- Keeps every pull on a gauging probe's cable away from the probe, which must repeat within 0.5 micron. It travels with the probe's holder.
- Datum: the probe's vertical axis; heights above the stone table, with the stage in mid-travel. The stage moves 12 mm up and down.
- Holder: steel block with a flat back 30 mm behind the axis, from 85 to 101 high and from 39 left to 7 right of the axis. A 1 mm clamping slit splits the back on the axis and must stay free to close. An M4 screw passes down through the block 7 left of the axis, 22 behind it.
- A ledge below the holder ends 29 mm behind the axis.
- Cable: 3.8 mm, flexible, leaves the probe downward at height 50 and goes on to the rear.
- A hand may catch the cable: 30 N.
- Copper dust.
- 60 a year.

The cable comes out downward and has to leave to the rear, so it is tied well below the holder, at height 22. That gives it 28 mm of drop to bend in, seven times its diameter. With the stage fully down, the anchor still clears the stone by 5 mm.

It is laser-cut from 1.5 mm DC01, folded once and painted; 60 a year pay for no tool.

- The strip is 17 mm wide with an 8 mm flange. A 30 N pull acts 63 mm below the holder. A flat strip would see 1890 / 6.4 mm³, about 300 MPa, and bend; the flange brings that below 100.
- At the foot the flange grows into a tongue 10 mm wide, with a 6 mm waist that keeps the cable tie from slipping.
- The tongue's face is 2 mm from the probe's axis, so the cable lies in line with the probe.
- The anchor sits wholly left of the slit. Bridging it would stop the clamp from closing. Two M3 screws, 13 mm left of the axis, miss the M4 screw.

The model, in build123d:

```python
"""Probe anchor. An angle on the holder's back. It moves with the probe and takes every pull on the cable."""

from build123d import *

X, Y, Z = Vector(1, 0, 0), Vector(0, 1, 0), Vector(0, 0, 1)
EDGE = 1
HOLDER_BACK = 30
ANCHOR_FLANGE, ANCHOR_L, ANCHOR_W, ANCHOR_WAIST, ANCHOR_TIE_AT = 8, 22, 10, (6, 5), 15.5
PROBE_ANCHOR_X, PROBE_ANCHOR_TOP, PROBE_ANCHOR_SCREWS, PROBE_TIE_Z = (-19, -2), 102, ((-13, 88), (-13, 98)), 22
SHEET = 1.5
CLEAR = {3: 3.4, 4: 4.5, 5: 5.5, 6: 6.6, 8: 9}
ON_BASE = (Align.CENTER, Align.CENTER, Align.MIN)


def facing(point, way, across=None):
    """The place at point whose z is way and whose x is across."""
    return Plane(origin=point, x_dir=across, z_dir=way).location


def both_ways(size):
    return (-size / 2, size / 2)


def mirrored(half):
    """A closed outline from its right half."""
    return [*half, *[(-u, v) for u, v in reversed(half) if u]]


def boss(point, way, diameter, length, mode=Mode.ADD):
    with Locations(facing(point, way)):
        Cylinder(diameter / 2, length, align=ON_BASE, mode=mode)


def bore(point, way, diameter, depth):
    boss(point, way, diameter, depth, Mode.SUBTRACT)


def folded(plane, path, span):
    """Sheet along a path on its outer face, bent left at each corner with an inside radius of one thickness."""
    with BuildSketch(plane.offset(span[0]), mode=Mode.PRIVATE) as sketch:
        with BuildLine():
            FilletPolyline(*path, radius=2 * SHEET)
            offset(amount=SHEET, side=Side.LEFT)
        make_face()
    extrude(sketch.sketch, span[1] - span[0], dir=plane.z_dir)


def tie_tongue(plane):
    """Trims an anchor's flange to a waisted tongue along the plane's y, on which a tie holds the cable."""
    waist, (near, far) = ANCHOR_WAIST[0] / 2, (ANCHOR_TIE_AT + v for v in both_ways(ANCHOR_WAIST[1]))
    half = ANCHOR_W / 2
    with BuildSketch(plane, mode=Mode.PRIVATE) as scrap:
        with Locations((0, ANCHOR_FLANGE)):
            Rectangle(2 * PROBE_ANCHOR_TOP, ANCHOR_L, align=(Align.CENTER, Align.MIN))
        Polygon(*mirrored([(half, 0), (half, near), (waist, near), (waist, far), (half, far), (half, ANCHOR_L - EDGE), (half - EDGE, ANCHOR_L)]),
                align=None, mode=Mode.SUBTRACT)
    extrude(scrap.sketch, SHEET, both=True, mode=Mode.SUBTRACT)


PROBE_ANCHOR_FOLD = (Plane.XY, [*[(x, HOLDER_BACK) for x in PROBE_ANCHOR_X], (PROBE_ANCHOR_X[1], HOLDER_BACK + ANCHOR_L)],
                     (PROBE_TIE_Z - ANCHOR_W / 2, PROBE_ANCHOR_TOP))

with BuildPart() as anchor:
    folded(*PROBE_ANCHOR_FOLD)
    tie_tongue(Plane(origin=(PROBE_ANCHOR_X[1], HOLDER_BACK, PROBE_TIE_Z), x_dir=Z, z_dir=-X))
    for x, z in PROBE_ANCHOR_SCREWS:
        bore((x, HOLDER_BACK, z), Y, CLEAR[3], SHEET)

result = anchor.part
```
